Two AA cells lie side by side in a toy's battery bay, pointing opposite ways. At one end of the bay a contact must join them in series.

Set y 0 midway between the cells and z 0 at the toy's foot. The cells' axes are at y ±7.3, z 9.1. One meets the contact with its plus button, 5.5 across; at the other a coil spring, 5.5 across, is soldered on and presses with up to 6 N.

The bay's end wall backs the contact. The roof is at z 16.5, 1.2 thick, with a slot 2.95 by 0.4 above each cell. Shoulders on the end wall flank the plus position, 6 apart, and come down from the roof to z 7.1. The door's inner face is at z 1.9.

Current is 0.6 A, and 1.5 A for a moment. The contact is pushed in by hand from below and must stay put when cells are changed. One per toy, 50,000 toys a year.

The end wall takes the cells' push, so the contact needn't be springy and can be a flat blank, stamped without a bend. I use steel DC01, 0.3 thick and nickel plated, which solders and resists tarnish.

Two plates, 5.6 wide, stand behind the cells. They cover button and spring, and fit between shoulders 6 apart. The link between them has to pass under the shoulders, so it runs from z 3 to 6.5: 0.6 below them and 1.1 above the door. Its section is 3.5 × 0.3 = 1.05 mm², so 1.5 A over 14.6 mm loses only about 3 mV.

Each plate narrows to a tag 3 wide, a light press in its slot, and its shoulders stop against the roof. Barbs 0.25 high on both edges of the tag stand just above the roof, at z 17.8, and keep it from dropping when the cells are out. The outline is symmetrical, so the bare blank fits either way round. With its spring soldered on, the contact fits only one way: seen from the cells, tags up, the spring must be on the left plate.

The model, in CadQuery:

```python
"""Bridge contact. Puts the two cells in series."""

import cadquery as cq

BOTH = (1, -1)
CELL_Y = 7.3
BAY_ROOF = 16.5
STRIP, STRIP_WIDTH, CONTACT_Z = 0.3, 5.6, 3
TAG = 3
TAG_HOLE_Z = 18.8
BRIDGE_BAR = 3.5
BARB, BARB_Z = 0.25, (17.8, 18.5)


def contact_outline(legs, top):
    """A flat plate for each cell, joined at the foot. The barbs of each tag are driven through a slot, and stand over the bay's roof."""
    half, bar = STRIP_WIDTH / 2, CONTACT_Z + BRIDGE_BAR
    edge = [(half, bar), (half, BAY_ROOF), (TAG / 2, BAY_ROOF), (TAG / 2, BARB_Z[0]), (TAG / 2 + BARB, BARB_Z[0]), (TAG / 2, BARB_Z[1]), (TAG / 2, top)]
    above = [(y + u * across, z) for y in legs[::-1] for u in BOTH for across, z in edge[::u]]
    return [(legs[0] - half, CONTACT_Z), (legs[-1] + half, CONTACT_Z), *above[1:-1]]


result = (
    cq.Workplane("YZ")
    .polyline(contact_outline([-CELL_Y, CELL_Y], TAG_HOLE_Z))
    .close()
    .extrude(STRIP)
)
```
